The output bearing of a robot reducer runs in this fixed ring. Heights run forward from its rear face, which seats on the body.

- Body: 80 H5 bore, 9 mm deep, with a 64 mm opening and an O-ring between 66 and 69 mm. Twelve M3 screws on a 74 mm circle from 0° enter 4.5 mm; a 3 mm pin at 15° enters 4 mm.
- Thirty-six rollers, 5 × 4.8 mm, alternately crossed at ±45°, on a 66 mm circle at 12 mm.
- Inner race: 65 mm across from 7 mm up, 56 mm below. While rollers are loaded from the front, something must carry and centre it 0.2 mm lower; in service it runs free.
- Seal 72 × 7 mm, flush with the front at 24 mm.
- Passes through an 85 mm bore.
- 3,000 N thrust, 30 mm off axis.

Cutting the raceway straight into the housing saves a separate outer ring in a tight bore. That calls for 100Cr6, turned from tube, hardened at the raceway and ground.

Thrust and tilt put 3,000 / 18 + 4 × 90 / (18 × 0.066) = 470 N axially on the worst roller. At 45° that is 665 N on 3.7 mm of flank, or some 1,600 MPa; the hardened steel takes about 4,000 MPa statically. A 0.8 mm slit at the groove's root gives the grinding wheel room to run out.

A ledge at 6.8 mm, with a 62 mm bore, holds the inner race during loading, and a 65.2 mm guide centres it. Once the race is drawn up, it clears both.

The spigot is 79.99 mm. Its shoulder stands at 9.1 mm, so the rear face seats first. Above it, the 83 mm outside clears the 85 mm bore by 1 mm all round. The screw holes are blind and end 3.6 mm below the slit.

CAD program (FreeCAD, mm):

```python
"""Housing."""

import math
import FreeCAD as App
import Part
from FreeCAD import Vector

BREAK, LEAD_IN, CHAMFER, FILLET = 0.3, 0.5, 1, 0.5
PILOT_PLAY = 0.01  # off the diameter of the ground spigot
GAP = 0.1  # between faces that must not bear
M3 = (3, 0.5, 5.5, 2.5)
COUNTERSINK = 0.3  # a side, at each tapped mouth
DOWEL_SLIP = 3.1
DOWEL_DEPTH = 4.5
FOIL_T = 0.2  # shim between the inner race and the flange bolted to its front
DRILL_POINT = 140
RING_T = 6
RING_BOSS_H = 5
CASE_CIRCLE = 74
CASE_SCREWS = 12
CASE_DOWEL_ANGLE = 15
BASE_H = 22
BASE_BORE, SEAT_D, SEAT_DEPTH = 64, 80, 9
HOUSING_D, HOUSING_H = 83, 24
SEAL_D = 72
SEAL_W = 7
LEDGE_D, LEDGE_T, GUIDE_H, LOADING_PLAY = 62, 1.5, 1.2, 0.2
CASE_THREAD, CASE_DRILLED = 5.5, 7.5
ROLLER_D = 5
ROLLER_CIRCLE = 66
RACE_GAP, RACE_RELIEF = 0.5, 0.8  # each race off the roller circle; width of the slit at each root
RACE_RELIEF_D = 74
VEE = ROLLER_D / math.sqrt(2)  # from a roller's centre to the root of either groove
VEE_MOUTH = VEE - RACE_GAP  # half the height of a groove at its mouth
OUTER_LAND_D, INNER_LAND_D = ROLLER_CIRCLE + 2 * RACE_GAP, ROLLER_CIRCLE - 2 * RACE_GAP
GUIDE_D = INNER_LAND_D + LOADING_PLAY
OUTER_ROOT_D = ROLLER_CIRCLE + 2 * VEE - RACE_RELIEF
CENTRE_W = 6
CLIP_T = 1.2
FACE_PROUD, PILOT_DEPTH = 1, 9
BORE_GROOVE_Z = CENTRE_W - FOIL_T
FLANGE_H = PILOT_DEPTH + CLIP_T + BORE_GROOVE_Z
RACE_FLOOR = 5.8
RACE_STEP = 4
Z_BASE = RING_BOSS_H + RING_T
Z_HOUSING = Z_BASE + BASE_H - SEAT_DEPTH
Z_RIM = Z_HOUSING + HOUSING_H
Z_FACE = Z_RIM + FACE_PROUD
Z_FLANGE = Z_FACE - FLANGE_H
Z_CENTRE = Z_FLANGE - FOIL_T
Z_ROLLERS = 36
Z_RACE = Z_CENTRE - RACE_FLOOR
HOUSING_VEE = Z_ROLLERS - Z_HOUSING
LEDGE_TOP = Z_RACE + RACE_STEP - LOADING_PLAY - Z_HOUSING


def on_circle(diameter, count, start=0):
    """Evenly spaced places (x, y), the first at the angle start."""
    angles = [math.radians(start + 360 * k / count) for k in range(count)]
    return [(diameter / 2 * math.cos(a), diameter / 2 * math.sin(a)) for a in angles]


CASE_AT = on_circle(CASE_CIRCLE, CASE_SCREWS)
CASE_DOWEL_AT = on_circle(CASE_CIRCLE, 1, CASE_DOWEL_ANGLE)
FLIP = App.Rotation(Vector(1, 0, 0), 180)


def section(*corners):
    """The half section of a round piece, from its corners (diameter, height); a third number rounds that corner."""
    points = [Vector(d / 2, 0, z) for d, z, *_ in corners]
    ends, arcs = [], []
    for k, corner in enumerate(corners):
        p = points[k]
        if len(corner) == 3:
            radius = corner[2]
            back = (points[k - 1] - p).normalize()
            ahead = (points[(k + 1) % len(points)] - p).normalize()
            half = back.getAngle(ahead) / 2
            start = p + back * (radius / math.tan(half))
            end = p + ahead * (radius / math.tan(half))
            middle = p + (back + ahead).normalize() * (radius / math.sin(half) - radius)
            ends.append((start, end))
            arcs.append([Part.Arc(start, middle, end).toShape()])
        else:
            ends.append((p, p))
            arcs.append([])
    edges = []
    for k, arc in enumerate(arcs):
        edges.append(Part.LineSegment(ends[k - 1][1], ends[k][0]).toShape())
        edges += arc
    return Part.Face(Part.Wire(edges))


def revolve(profile):
    """A full turn of a half section about the z axis."""
    return profile.revolve(Vector(0, 0, 0), Vector(0, 0, 1), 360)


def under(height, places):
    """Places on a face that looks down."""
    return [App.Placement(Vector(x, y, height), FLIP) for x, y in places]


def blind_hole(d, depth, core=None, core_depth=None, mouth=COUNTERSINK):
    """The room of a chamfered blind hole that ends in the drill's point; a tapped one goes on at its core size."""
    core, core_depth = core or d, core_depth or depth
    point = core / 2 / math.tan(math.radians(DRILL_POINT / 2))
    below = [(core, -depth), (core, -core_depth)] if core < d else []
    return revolve(section((0, 0), (d + 2 * mouth, 0), (d, -mouth), (d, -depth), *below, (0, -core_depth - point)))


spigot, shoulder, seal_seat = SEAT_D - PILOT_PLAY, SEAT_DEPTH + GAP, HOUSING_H - SEAL_W
guide_top = LEDGE_TOP + GUIDE_H
housing = revolve(section(
    (BASE_BORE + 2 * BREAK, 0), (spigot - 2 * LEAD_IN, 0), (spigot, LEAD_IN), (spigot, shoulder, FILLET), (HOUSING_D, shoulder),
    (HOUSING_D, HOUSING_H - CHAMFER), (HOUSING_D - 2 * CHAMFER, HOUSING_H),
    (SEAL_D + 2 * BREAK, HOUSING_H), (SEAL_D, HOUSING_H - LEAD_IN), (SEAL_D, seal_seat, FILLET), (OUTER_LAND_D, seal_seat),
    (OUTER_LAND_D, guide_top + (OUTER_LAND_D - GUIDE_D) / 2), (GUIDE_D, guide_top), (GUIDE_D, LEDGE_TOP),
    (LEDGE_D, LEDGE_TOP), (LEDGE_D, LEDGE_TOP - LEDGE_T), (BASE_BORE, LEDGE_TOP - LEDGE_T), (BASE_BORE, BREAK)))

# Outer raceway, with a slit at its root for the grinding wheel
low, high = HOUSING_VEE - RACE_RELIEF / 2, HOUSING_VEE + RACE_RELIEF / 2
housing = housing.cut(revolve(section(
    (OUTER_LAND_D, HOUSING_VEE - VEE_MOUTH), (OUTER_ROOT_D, low), (RACE_RELIEF_D, low), (RACE_RELIEF_D, high), (OUTER_ROOT_D, high),
    (OUTER_LAND_D, HOUSING_VEE + VEE_MOUTH))))

screw_hole = blind_hole(M3[0], CASE_THREAD, M3[0] - M3[1], CASE_DRILLED)
dowel_hole = blind_hole(DOWEL_SLIP, DOWEL_DEPTH)
holes = [screw_hole.transformed(place.toMatrix()) for place in under(0, CASE_AT)]
holes += [dowel_hole.transformed(place.toMatrix()) for place in under(0, CASE_DOWEL_AT)]
housing = housing.cut(holes)

result = housing
Part.show(result)
```
